Inside a robot arm's link, five cables and hoses up to 5 mm thick cross two belt drives. Left loose, they would sag onto turning parts. Give them a support that they can be tied to.

Datum: the shoulder axis, y negative toward the elbow, z from the link's underside. A plate's top lies at z = 58.5, with M3 threads at (±26, −128) and (±26, −212). Shaft ends rise to z = 82 at (0, −85) and (0, −255), with 57 mm pulleys round them up to 73.5. Two motors at y = −145 and −195 are each held by four screws on a 25 mm square, which slide ±2 along y. A 2.5 mm key should still reach those.

The cover's roof is at z = 94.5; beyond y = −258 it narrows to x = ±21. 30 a year.

Only 12.5 mm is free between the shaft ends and the roof. A shallow trough fits: its underside at z = 84 clears the shafts by 2, its floor is 1.5 thick, and its rims stand 4 high, to 89.5.

It is 40 wide, so it still fits where the cover narrows, and runs from y = −70 to −285, past both shafts.

Four posts, 9 across, stand on the threaded holes at x = ±26, outside the belts, and short arms join them to the trough. The screws go down inside the posts, through 6.4 mm wells, onto 3 mm of floor.

Eight slots of 8 × 4 lie over the motors' screws. They let a key through at any setting of the ±2, and take the cable ties. The floor's ends are rounded so as not to chafe the cables.

Posts, arms and trough print as one piece in PA12, without tooling.

The model, in build123d:

```python
"""Link trough."""

from build123d import *

UP = (0, 0, 1)
SIDES = (1, -1)  # left and right, as the robot faces
CUT = Mode.SUBTRACT
WALL = 2.5  # printed covers
CLEAR = {2: 2.4, 2.5: 2.9, 3: 3.4, 4: 4.5, 5: 5.5, 6: 6.6, 8: 9}
PLATE_T = 9.5
WEB_H = 37
DECK = WALL + PLATE_T + WEB_H
MOTOR_Y = (-145, -195)
MOTOR_HOLES = [(s * 12.5, t * 12.5) for s in SIDES for t in SIDES]
LINK_LANE_Z = 88
TROUGH_T, TROUGH_RIM, TROUGH_LIP, TROUGH_POST_D, TROUGH_SLOT = 1.5, 4, 1, 9, (8, 4)  # floor's thickness, rims' height, radius at the floor's ends, posts' diameter, slots' length and width
LINK_TROUGH_W, LINK_TROUGH_Y, LINK_TROUGH_Z, LINK_TROUGH_POSTS = 40, (-285, -70), LINK_LANE_Z - 2.5, [(s * 26, y) for s in SIDES for y in (-128, -212)]


def block(x0, x1, y0, y1, z0, z1, mode=Mode.ADD):
    with Locations(((x0 + x1) / 2, (y0 + y1) / 2, (z0 + z1) / 2)):
        Box(abs(x1 - x0), abs(y1 - y0), abs(z1 - z0), mode=mode)


def rods(points, way, d, length, mode=Mode.ADD):
    with Locations(*[Plane(Vector(p), z_dir=way) for p in points]):
        Cylinder(d / 2, length, align=(Align.CENTER, Align.CENTER, Align.MIN), mode=mode)


def holes(points, way, d, depth):
    rods(points, way, d, depth, CUT)


def level(points, z):
    return [(x, y, z) for x, y in points]


def slots(points, length, width, angle, plane, depth):
    with BuildSketch(plane) as sketch:
        with Locations(*points):
            SlotOverall(length, width, rotation=angle)
    extrude(sketch.sketch, amount=depth, dir=plane.z_dir, mode=CUT)


def at_z(z):
    return Plane.XY.offset(z)


def screw_wells(points, floor, top):
    """Wells for M3 screws, cut into posts that stand on a plate."""
    holes(level(points, floor), UP, CLEAR[3], 4)
    holes(level(points, floor + 3), UP, 6.4, top)


NUT_SEAT = DECK + PLATE_T


def cable_trough(width, span, floor, posts, base, motors):
    """It stands on posts and keeps the cables off the shafts, pulleys and belts. Its slots take a cable tie, and pass a key to the motors' screws."""
    under, inside = floor - TROUGH_T, width / 2 - TROUGH_T
    with BuildSketch(at_z(under)) as plan:
        with Locations((0, sum(span) / 2)):
            Rectangle(width, span[1] - span[0])
        for x, y in posts:
            with Locations((x / 2, y)):
                SlotCenterToCenter(abs(x), TROUGH_POST_D)
    extrude(plan.sketch, amount=TROUGH_T + TROUGH_RIM)
    block(-inside, inside, *span, floor, floor + TROUGH_RIM, CUT)
    fillet(edges().filter_by(Axis.X).group_by(Axis.Z)[1], TROUGH_LIP)
    rods(level(posts, base), UP, TROUGH_POST_D, under - base)
    screw_wells(posts, base, floor)
    slots([(x, y + dy) for y in motors for x, dy in MOTOR_HOLES], *TROUGH_SLOT, 90, at_z(under), TROUGH_T)


with BuildPart() as part:
    cable_trough(LINK_TROUGH_W, LINK_TROUGH_Y, LINK_TROUGH_Z, LINK_TROUGH_POSTS, NUT_SEAT, MOTOR_Y)

result = part.part
```
